- Movable rear surface on the left slope of a drone's inverted-V tail; it steers pitch and yaw.
- Datum: the hinge axis at mid-span; x down the slope, y aft, z up from the slope.
- Fits a bay 316 long between fixed end pieces. The tail's trailing edge lies at y 60 and is 1.2 thick.
- Fixed skins end at y −2.5, their inner faces 5.5 above and below the axis.
- Hinge: a straight 2 mm wire held in both end pieces, and a fixed lug at x 0, 3 wide and 6 across.
- Drive: a pushrod below the slope at x −15, with a 2 mm clevis pin across a 2.1 mm gap. The servo's arm is 16 long and gives up to 0.7 N m; surface and servo must turn alike.
- Travel ±25°. Air load 0.22 N m about the hinge.
- Outdoors; 100 a year.

Weight this far aft upsets balance, so the surface is hollow: sintered PA12 with 0.8 mm walls and solid ends 5 mm long. Slots of 10 × 4.4 through the ends let powder out and water drain.

The nose is round about the hinge with a radius of 5.5, which keeps 0.5 mm under the skins at every angle. Flat flanks run to the 1.2 mm trailing edge. It is 313 long, so 1.5 mm is free at each end.

The end knuckles are reamed to 2.05 for the wire. The middle bore is 2.25, so it does not bind. A 3.6 mm notch takes the fixed lug.

The horn's pin is 16 below the hinge, equal to the servo's arm, so both turn alike. The servo's full 0.7 N m puts 44 N on it, and 48 N at full travel. It is 1.8 thick, and a solid rib inside the surface backs it.

The part in CadQuery (millimetres):

```python
"""Ruddervator left. Here the hinge axis lies at y = 925, z = 0, so the brief's y is 925 less; x and z are the same."""

import math
import cadquery as cq

TAIL_SKIN = 0.6
SKIN = 0.8
TAIL_LE = 787
TAIL_TE = 985
TAIL_THICK = 18
RUDDER_SPAN = 316
HINGE_Y = 925
SERVO_X = -12
SKIN_END = 2.5
HINGE_HOLE = 2.25
KNUCKLE, PIVOT_BORE = 5, 2.05  # the end knuckles and the horn are reamed
FLAP_GAP, FLAP_END_GAP = 0.5, 1.5  # under the skins' edges; at each end, where the nylon grows from the middle hinge
ARM_X = 3
ARM_L = 16
ARM_T = 1.8


def block(x0, x1, y0, y1, z0, z1):
    return cq.Workplane("XY", origin=(x0, y0, z0)).box(x1 - x0, y1 - y0, z1 - z0, centered=False)


def half_thickness(u, thick):
    """Half the height of a four-digit aerofoil with a trailing edge 1.2 thick; u runs from nose to tail."""
    return 5 * thick * (0.2969 * math.sqrt(u) - 0.126 * u - 0.3516 * u ** 2 + 0.2843 * u ** 3 - 0.1036 * u ** 4) + 0.6 * u


def hinge_line(x0, x1, d):
    return cq.Workplane("YZ", origin=(x0, HINGE_Y, 0)).circle(d / 2).extrude(x1 - x0)


def flap_solid(x0, x1, wall=0.0):
    """Round nose about the hinge, and flat flanks to the trailing edge."""
    u = (HINGE_Y - SKIN_END - TAIL_LE) / (TAIL_TE - TAIL_LE)
    under_skin = half_thickness(u, TAIL_THICK) - TAIL_SKIN
    r = math.hypot(SKIN_END, under_skin) - FLAP_GAP
    run_y, run_z = TAIL_TE - HINGE_Y, 0.6
    angle = math.atan2(run_z, run_y) + math.acos(r / math.hypot(run_y, run_z))
    out_y, out_z = math.cos(angle), math.sin(angle)
    start_y, start_z = out_y * (r - wall), out_z * (r - wall)
    end_y, end_z = run_y - out_y * wall, run_z - out_z * wall
    if wall:
        end_y += (start_y - end_y) * 0.22
        end_z += (start_z - end_z) * 0.22
    return (
        cq.Workplane("YZ", origin=(x0, HINGE_Y, 0))
        .moveTo(start_y, start_z)
        .lineTo(end_y, end_z)
        .lineTo(end_y, -end_z)
        .lineTo(start_y, -start_z)
        .threePointArc((wall - r, 0), (start_y, start_z))
        .close()
        .extrude(x1 - x0)
    )


def make_ruddervator_left():
    """A hollow control surface with its horn, three hinge knuckles and a notch for the middle hinge."""
    x0, x1 = -RUDDER_SPAN / 2 + FLAP_END_GAP, RUDDER_SPAN / 2 - FLAP_END_GAP
    mid, horn = 0, SERVO_X - ARM_X
    y, z = HINGE_Y, 0

    horn_plane = cq.Workplane("YZ", origin=(horn, 0, 0))
    arm = (
        horn_plane
        .polyline([(y + 3, z - 3), (y - 2.9, z - ARM_L + 0.8), (y + 2, z - ARM_L - 2.2), (y + 22, z - 2.5)])
        .close()
        .extrude(ARM_T / 2, both=True)
        .union(horn_plane.center(y, z - ARM_L).circle(3.1).extrude(ARM_T / 2, both=True))
        .cut(horn_plane.center(y, z - ARM_L).circle(PIVOT_BORE / 2).extrude(ARM_T, both=True))
    )

    hollow = (
        flap_solid(x0 + KNUCKLE, x1 - KNUCKLE, SKIN)
        .cut(block(horn - 1.5, horn + 1.5, y + 2, y + 24, -20, z - 2))
        .cut(block(mid - 4, mid + 4, y - 9, y + 6.5, -20, 20))
    )

    part = (
        flap_solid(x0, x1)
        .union(arm)
        .cut(hollow)
        .cut(block(mid - 1.8, mid + 1.8, y - 9, y + 4.2, -20, 20))
        .cut(hinge_line(x0 - 1, x1 + 1, PIVOT_BORE))
        .cut(hinge_line(mid - 5, mid + 5, HINGE_HOLE))
    )

    # powder and drain holes
    drain = cq.Workplane("XY").box(2 * (KNUCKLE + 1), 10, 4.4).edges("|X").fillet(2)
    for x in (x0, x1):
        part = part.cut(drain.translate((x, y + 10, z)))
    return part


result = make_ruddervator_left()
```
